An arbor in a horizontal milling spindle is centred by its 7:24 taper, but the taper alone would slip. Two keys in the spindle's nose turn it.
- Each key sits in a slot in the nose's face, 15.9 mm wide and 8 mm deep. The slot starts 17 mm from the axis, with 3.5 mm corner radii, and runs out through the 69.83 mm rim.
- An M6 thread, 15 mm deep, stands in the slot's floor, 25.75 mm from the axis.
- Number 30 arbors are pushed on endways. Their flange slots suit keys 15.9 mm wide that stand 8 mm proud.
- The drive slips at 100 N m, either way round. At the slot's inner end that is 100 / (2 x 0.017) = 2,900 N on each key.
- Nothing may project beyond the rim.
- Worn keys are replaced. We need 400 a year.

The key is a small block of C45, milled from bar. It is 16 mm high: 8 mm sit in the spindle and 8 mm drive the arbor. At 15.88 mm wide it slides into its slot with 0.02 mm of play, so a reversing load can hardly rock it.

The weakest section is 1 mm above the slot, where the recess for the screw's head leaves about 172 mm² of steel. The load there is 2,900 / 172 = 17 MPa, which is low for this steel.

The block is 17.5 mm long. With square corners it would stick out 0.5 mm past the rim. Corners of 3.5 mm radius keep it just inside, and they also match the slot's closed end.

One M6 cap screw holds it, so a worn key comes off with a hexagon key. The head lies in an 11 mm counterbore, 7 mm deep, and ends 1 mm below the surface, clear of the arbor. Under it 9 mm of steel remain, so a 20 mm screw has 11 mm of thread in the spindle.

The part in OpenSCAD (millimetres):

```openscad
// Drive key.

$fn = 96;

SLIP = 0.02;
CLEAR = 6.6;  // M6
DRIVE_KEY = 15.9;

eps = 0.01;

// A block centred on z, standing on the origin, with its upright edges rounded.
module block(size, r) {
    linear_extrude(size.z)
        offset(r)
            square([size.x - 2 * r, size.y - 2 * r], center = true);
}

module drive_key() {
    difference() {
        block([17.5, DRIVE_KEY - SLIP, 16], 3.5);

        // Screw hole and its counterbore
        translate([0, 0, -eps])
            cylinder(d = CLEAR, h = 9 + 2 * eps);
        translate([0, 0, 9])
            cylinder(d = 11, h = 7 + eps);
    }
}

drive_key();
```
